- Ties the end of a folding bellows to a carriage that runs along a machine beam at 0.75 m/s.
- Datum: middle of the carriage's end face, at its underside; x across, y up.
- Carriage: M5 threads at x = ±90, y = 9.3.
- Bellows: U-shaped, open below; 300 mm wide outside, from y = -59 to 107, with folds 26 mm deep. Its end is bonded on.
- Beam: top at y = -60.4. Rail, rack, end stops and switch flags stand on it, within x = ±120, and pass under the carriage.
- Fixed side covers: inner edges at x = ±157, up to y = 105.
- A sheet housing is screwed to the front frames, with 5.5 mm holes at x = ±122, y = 121.75. Its screws go in from outside, with no access behind.
- Both ends of both carriages, left and right: 240 a year.

The frame has to back the whole bellows end and still let everything on the beam pass through. That makes it a gate: a plate 304 mm wide with an opening of 244 mm below the carriage. The opening clears the flags by 2 mm, and the two legs left are 30 mm wide, enough to bond the 26 mm folds.

Outside, 304 mm leaves 5 mm to the side covers. The legs end 1.5 mm above the beam. The top goes up to y = 133.75, past the bellows, to take the housing's screws.

Nobody can hold a nut behind those screws, so the holes are tapped. This settles the thickness: 4.76 mm S235 gives M5 about six turns, where 1.5 mm cover sheet would give two. It is laser-cut flat, tapped in a jig and powder-coated, with no bends. The outline is symmetrical, so one piece fits all four places.

CAD program (CadQuery, mm):

```python
"""Y bellows frame. Screwed to an end of the carriage, whose underside is at y = 0; rail, rack and stops pass through its gate."""

import cadquery as cq


def row(pitch, count):
    return [(i - (count - 1) / 2) * pitch for i in range(count)]


def above(points, foot):
    """Places on an upright plate that lies flat, from their heights in the machine."""
    return [(x, height - foot) for x, height in points]


WALL = 4.76
PLATE_STOCK, PLATE_T = 19.05, 18.6  # flat bar, and what is left when both faces are finished
CLEAR = {3: 3.4, 4: 4.5, 5: 5.5, 6: 6.6, 8: 9, 10: 11, 12: 13.5, 16: 17.5}
TUBE_D = 177.8
COLUMN_L = 1136
FOOT_T = PLATE_STOCK
BEAM_Z = FOOT_T + COLUMN_L
BEAM_TOP = BEAM_Z + TUBE_D
GUIDE_30_TOP = 45
RAIL_PAD_T = 15.4
RIDE = RAIL_PAD_T + GUIDE_30_TOP  # from a beam's face to what its blocks carry
CARRIAGE_Z = BEAM_TOP + RIDE
Y_FRAME_SCREWS = row(180, 2)
HOUSING_SCREWS, Y_FRAME_TOP = [(u, 1515) for u in row(244, 2)], 1527
PLEAT = 26
Y_BELLOWS_U = 150
Y_BELLOWS_Z = BEAM_TOP + 1.5


gate = (
    cq.Workplane("XY")
    .center(0, -RIDE)
    .rect(2 * (Y_BELLOWS_U - PLEAT - 2), 2 * RIDE)
    .extrude(WALL)
)

frame = (
    cq.Workplane("XY")
    .center(0, (Y_BELLOWS_Z + Y_FRAME_TOP) / 2 - CARRIAGE_Z)
    .rect(2 * Y_BELLOWS_U + 4, Y_FRAME_TOP - Y_BELLOWS_Z)
    .extrude(WALL)
    .cut(gate)
    .faces(">Z")
    .workplane(origin=(0, 0, WALL))
    .pushPoints([(x, PLATE_T / 2) for x in Y_FRAME_SCREWS])
    .hole(CLEAR[5])
    .faces(">Z")
    .workplane(origin=(0, 0, WALL))
    .pushPoints(above(HOUSING_SCREWS, CARRIAGE_Z))
    .hole(5)
)

result = frame
```
